- Hard inner body of a small mecanum roller, which turns freely on a fixed pin and carries a soft tread.
- Needed: 108,000 a year.
- Datum: the roller's middle, on its axis.
- Pin: plated steel, 2 mm h8, right through.
- End stops: flat plastic faces square to the axis, 12.8 mm either side of the middle.
- Tread: soft elastomer, 24 mm long, 11.6 mm across the middle and 9 mm at its ends. It must not creep along the core or rub on the end stops.
- Loads: 7.2 N across the axis, and 3.7 N along it in either direction, passed on from the tread.
- Dry indoor floors, some dust.

The core is a plain bearing first, so it is PA6, which runs well on steel. At this number it is injection moulded, parted round its middle with a core pin from each end.

The bore is 2.2 mm over the middle 5 mm and widens from there to both mouths, which gives the core pins their draft. With the load at mid-length, the 5 mm journal sees 7.2 / (2 x 5) = 0.7 MPa.

At 25 mm long it has 0.3 mm of play at each end stop. It stands 0.5 mm beyond the tread at both ends, so PA6 touches the stops and the elastomer doesn't.

A flange 8.6 mm across and 2 mm wide locks the tread both ways. Its shoulder has π(4.3² - 3.3²) = 24 mm², so 3.7 N of thrust presses at only 0.15 MPa. From 6.6 mm beside the flange the body tapers to 5.2 mm at the ends, which releases it from the mould and leaves room for the tread.

The model, in build123d:

```python
"""Roller core. Its flange locks the tread both ways, and its ends stand clear of the rubber to bear on the end stops."""

from math import radians, tan
from build123d import *

TREAD_L = 24
CORE_L, CORE_R, CORE_END_R = 25, 3.3, 2.6
FLANGE_R, FLANGE_W = 4.3, 2                 # round the core's middle
CORE_BORE, JOURNAL_L = 2.2, 5               # the bore widens from its journal to both ends
DRAFT = 1
SLIM_DRAFT = 0.6
LEAD_IN = 0.4


def slope(height, angle=DRAFT):
    return height * tan(radians(angle))


def core_outline():
    half = (FLANGE_R, FLANGE_W / 2), (CORE_R, FLANGE_W / 2), (CORE_END_R + slope((CORE_L - TREAD_L) / 2, 5), TREAD_L / 2), (CORE_END_R, CORE_L / 2)
    return *[(r, -z) for r, z in reversed(half)], *half


mouth = CORE_BORE / 2 + slope((CORE_L - JOURNAL_L) / 2, SLIM_DRAFT)
with BuildPart() as core:
    with BuildSketch(Plane.XZ):
        Polygon(*core_outline(), (mouth, CORE_L / 2), (CORE_BORE / 2, JOURNAL_L / 2), (CORE_BORE / 2, -JOURNAL_L / 2), (mouth, -CORE_L / 2), align=None)
    revolve(axis=Axis.Z)
    chamfer([face.inner_wires().edge() for face in core.faces().filter_by(Plane.XY)], LEAD_IN / 2)

result = core.part
```
